- Last pinion in a toy's drive. It turns the road wheel at a quarter of its own speed.
- Positions are along its 2 mm steel axle, from the wheel's mid-plane.
- Wheel: 80 ABS teeth, module 0.35, from 3.0 to 4.8 mm, axle 17.5 mm away. Beside them, inside 3.0 mm, a flange of 16 mm radius overlaps the pinion's space.
- An acetal gear, 2 mm thick, drives it from 6 to 8 mm. Two sprung noses of 2 mm radius, 120 degrees apart, press inward and rest 3.5 mm from the axis. They must hold 1.6 mN m and be able to ride over, at 12 mN m at most. The gear's outer 0.8 mm has a 3.78 mm bore that needs a bearing.
- Stops at 3.1 and 8.2 mm limit end movement.
- 200,000 a year, greased.

Three jobs sit in a row on one nylon moulding. First come 20 teeth of module 0.35, a quarter of the wheel's 80. They start at 3.3 mm, clear of the flange, and mesh over 1.5 mm. When the clutch slips, the tooth in mesh carries 12/3.5 = 3.4 N, about 20 MPa at its root.

Next is a shoulder 9.4 mm across, from 5.4 to 6 mm, which the gear runs against. It passes 0.6 mm outside the wheel's teeth.

Beyond it, six flats 7.1 mm across are cut on a 7.9 mm round. The noses rest on the flats and climb 0.4 mm to ride over a corner. The flats stop after 1.1 mm, and a 3.7 mm pilot carries the gear's bore.

The piece runs free on its axle in a 2.1 mm bore. PA6 is tough and pairs well with the acetal gear. It is injection moulded, parted in the shoulder.

The part in FreeCAD (millimetres):

```python
"""Wheel pinion."""

import math
import FreeCAD as App
import Part
from FreeCAD import Vector

play = 0.1  # on each side of a moulded fit
lead_in = 0.3
flange_w = 6
fine_module = 0.35
wheel_pinion_teeth = 20
backlash = 0.1
second_w = 2
running_bore = 2.1
clutch_r = 3.95
flats = 6
flat_depth = 0.4
pilot_d = 3.7
spider_t = 0.8
shoulder_r = 4.7
shoulder_t = 0.6
gear_end = 8
pinion_x = flange_w / 2 + 0.3


def bore(d, mouth, end):
    """A core pin's hole from z = mouth up to z = end, with a lead-in at its mouth."""
    r = d / 2
    cone = Part.makeCone(r + lead_in, r, lead_in, Vector(0, 0, mouth))
    pin = Part.makeCylinder(r, end - mouth - lead_in, Vector(0, 0, mouth + lead_in))
    return cone.fuse(pin)


def gear_outline(m, teeth, tooth_at=0.0, thinner=0.0, addendum=1.0, dedendum=1.25):
    """Involute teeth of 20 degrees, one of them centred on the angle tooth_at."""
    angle, r = math.radians(20), m * teeth / 2
    base, tip, root = r * math.cos(angle), r + m * addendum, r - m * dedendum
    start = max(base, root)

    def involute(a):
        return math.tan(a) - a

    def point(k, side, radius):
        half = math.pi / 2 / teeth - thinner / (2 * r) + involute(angle) - involute(math.acos(base / max(radius, base)))
        turn = math.radians(tooth_at) + 2 * math.pi * (k % teeth) / teeth + side * half
        return Vector(radius * math.cos(turn), radius * math.sin(turn), 0)

    edges = []
    for k in range(teeth):
        if root < base:
            edges.append(Part.LineSegment(point(k, -1, root), point(k, -1, base)).toShape())
        edges.append(Part.Arc(*(point(k, -1, radius) for radius in (start, (start + tip) / 2, tip))).toShape())
        edges.append(Part.LineSegment(point(k, -1, tip), point(k, 1, tip)).toShape())
        edges.append(Part.Arc(*(point(k, 1, radius) for radius in (tip, (start + tip) / 2, start))).toShape())
        if root < base:
            edges.append(Part.LineSegment(point(k, 1, base), point(k, 1, root)).toShape())
        edges.append(Part.LineSegment(point(k, 1, root), point(k + 1, -1, root)).toShape())
    return Part.Face(Part.Wire(edges))


# It drives the wheel's rim, and carries the second gear on the pilot beyond its six flats
seat = gear_end - second_w
teeth = gear_outline(fine_module, wheel_pinion_teeth, 270 + 180 / wheel_pinion_teeth, thinner=backlash / 2, addendum=0.95)
teeth.translate(Vector(0, 0, pinion_x))
gear = teeth.extrude(Vector(0, 0, seat - shoulder_t - pinion_x))

shoulder = Part.makeCylinder(shoulder_r, shoulder_t, Vector(0, 0, seat - shoulder_t))

clutch_h = second_w - spider_t - play
corner_r = (clutch_r - flat_depth) / math.cos(math.pi / flats)
corners = []
for k in range(flats):
    turn = 2 * math.pi * (k + 0.5) / flats
    corners.append(Vector(corner_r * math.cos(turn), corner_r * math.sin(turn), seat))
prism = Part.Face(Part.makePolygon(corners + corners[:1])).extrude(Vector(0, 0, clutch_h))
clutch = Part.makeCylinder(clutch_r, clutch_h, Vector(0, 0, seat)).common(prism)

pilot = Part.makeCylinder(pilot_d / 2, second_w, Vector(0, 0, seat))

pinion = gear.multiFuse([shoulder, clutch, pilot]).removeSplitter()
pinion = pinion.makeChamfer(0.15, [e for e in pinion.Edges if e.CenterOfMass.z > gear_end - 0.001])
pinion = pinion.cut(bore(running_bore, pinion_x, gear_end))

result = pinion
Part.show(result)
```
